Design the part that carries the removable tail counterweights of a walk-behind lifter. The datum is the midpoint between the two weight bolts, on the face where the beams end.

- Two upright beams end here. Each is 20 mm thick, they are 100 mm apart inside, and they reach from 60 mm below the datum to 120 mm above.
- The space between the beams is closed above and below, so no spanner reaches behind this part.
- Weights: a stack 320 mm wide, 260 mm high and 225 mm deep, 139 kg in all, centred on the datum.
- Two M16 × 250 bolts, 70 mm apart on a level line, pass through the stack.
- The machine drives over site floors with the weights on.
- 150 a year are needed.

Nobody can hold a nut behind this part, so it must carry the threads itself. I use 20 mm S355 plate, laser-cut, with two M16 threads tapped right through after welding. The bolts have 25 mm left beyond the 225 mm stack and so fill the whole thread.

The plate is 260 mm high, like the weights, so the stack bears down to its lower edge. The weight's moment is 139 × 9.81 × 0.1125 = 153 Nm. Over the 130 mm from bolts to lower edge that pulls each bolt with about 0.6 kN, which leaves ample room for jolts.

At 170 mm wide it stands 15 mm beyond each beam, which gives the outer welds a ledge. The corners are rounded to 10 mm.

The model, in FreeCAD:

```python
"""Tail plate."""

import FreeCAD as App
import Part
from FreeCAD import Vector

THICK = 20
MAST_WIDE = 100
BEAM_OUT = MAST_WIDE / 2 + THICK
TAIL_WEIGHT = (320, 260)
TAIL_BOLT_Y = 35

SIDES = (-1, 1)  # right, left


def grid(dx, dy, about=(0, 0)):
    return [(about[0] + i * dx / 2, about[1] + j * dy / 2) for i in (SIDES if dx else (0,)) for j in (SIDES if dy else (0,))]


def panel(w, h, thick, r):
    box = Part.makeBox(w, h, thick, Vector(-w / 2, -h / 2, 0))
    corners = [e for e in box.Edges if abs(e.CenterOfMass.z - thick / 2) < 1e-6]
    return box.makeFillet(r, corners)


def holes(shape, d, places):
    """Through holes; a tapped one is drawn at its thread's diameter."""
    return shape.cut([Part.makeCylinder(d / 2, THICK + 2, Vector(x, y, -1)) for x, y in places])


plate = panel(2 * BEAM_OUT + 30, TAIL_WEIGHT[1], THICK, 10)
plate = holes(plate, 16, grid(2 * TAIL_BOLT_Y, 0))

result = plate
Part.show(result)
```
